Two coils in line pull this core one way or the other to throw a transfer switch, each with a single half wave of the mains, about 10 ms long. From the middle of its travel, each way, a steel yoke begins at 10 mm with an opening 8.8 mm wide, a plastic bobbin guides the core from 13.8 to 32.9 mm in a bore that is 8.26 x 6.56 mm at its narrowest, and the yoke's closed end stands at 33.2 mm. The core drives a 3.6 mm crank pin through 5.05 mm each way against 14 N at the start; the pin lies 8.3 mm to one side of the core's line at mid stroke and 7.6 mm at the ends, where the switch's contacts must stop the motion, and 100,000 are made a year.

Flux has to build up within one half wave, and in solid iron eddy currents would delay it. So the core is a stack of 0.5 mm electrical steel sheets, stamped and interlocked in the die, 6 mm thick. The bobbin's 6.56 mm bore leaves room for a stack that comes out up to 0.3 mm too thick.

The bar is 8 mm wide and 55.3 mm long. At the end of a throw it stops 0.5 mm short of the yoke, so the contacts meet before the iron does. Its other end is then still 8.8 mm inside its bobbin, so both bobbins always guide it.

The fork is part of the same outline, so every sheet helps to drive the pin and nothing has to be joined on. Its slot is 3.8 mm wide for the 3.6 mm pin, and deep enough for the pin's sideways movement. The fork is 8.2 mm across, which leaves 10 - 5.05 - 4.1 = 0.85 mm to the yoke at each end.

The part in OpenSCAD (millimetres):

```openscad
// Plunger.

$fn = 96;

STEP_FACE = 32.4;
FACE = 58.4;
BAR_T = 2;
BAR_DEPTH = 16.8;
SOURCE_1 = [FACE - BAR_DEPTH, 41.1, 1];
SOURCE_2 = [STEP_FACE - BAR_DEPTH, 53.4, 1];
AXIS = (SOURCE_1[0] + SOURCE_2[0] + BAR_T) / 2;
SWING = 15;  // each way from dead centre
CORE_Y = 18.4;
CORE_W = 8;
CORE_T = 6;
DRIVE_R = 19.5;
CRANK_PIN = 3.6;
YOKE_AT = 10;
YOKE_FRONT = 3.5;
COIL_L = 17.5;
BOBBIN_T = 0.8;
BOBBIN_L = COIL_L + 2 * BOBBIN_T;
POLE_GAP = 0.5;
FORK = 8.2;
WRAP_T = 0.2;
WINDOW_L = BOBBIN_L + 2 * WRAP_T + 0.2;
STROKE = 2 * DRIVE_R * sin(SWING);

module rounded_rectangle(w, h, r) {
    offset(r = r)
        square([w - 2 * r, h - 2 * r], center = true);
}

module slot(l, d) {
    hull()
        for (x = [-l / 2, l / 2])
            translate([x, 0])
                circle(d = d);
}

module plunger() {
    pin = AXIS - DRIVE_R - CORE_Y;
    linear_extrude(height = CORE_T, center = true)
        difference() {
            union() {
                rounded_rectangle(CORE_W, 2 * (YOKE_AT + YOKE_FRONT + WINDOW_L - POLE_GAP) - STROKE, 0.5);
                // fork for the crank's pin
                translate([pin - 1.5, -FORK / 2])
                    square([1.5 - pin, FORK]);
            }
            translate([pin - 1, 0])
                slot(4, CRANK_PIN + 0.2);
        }
}

plunger();
```
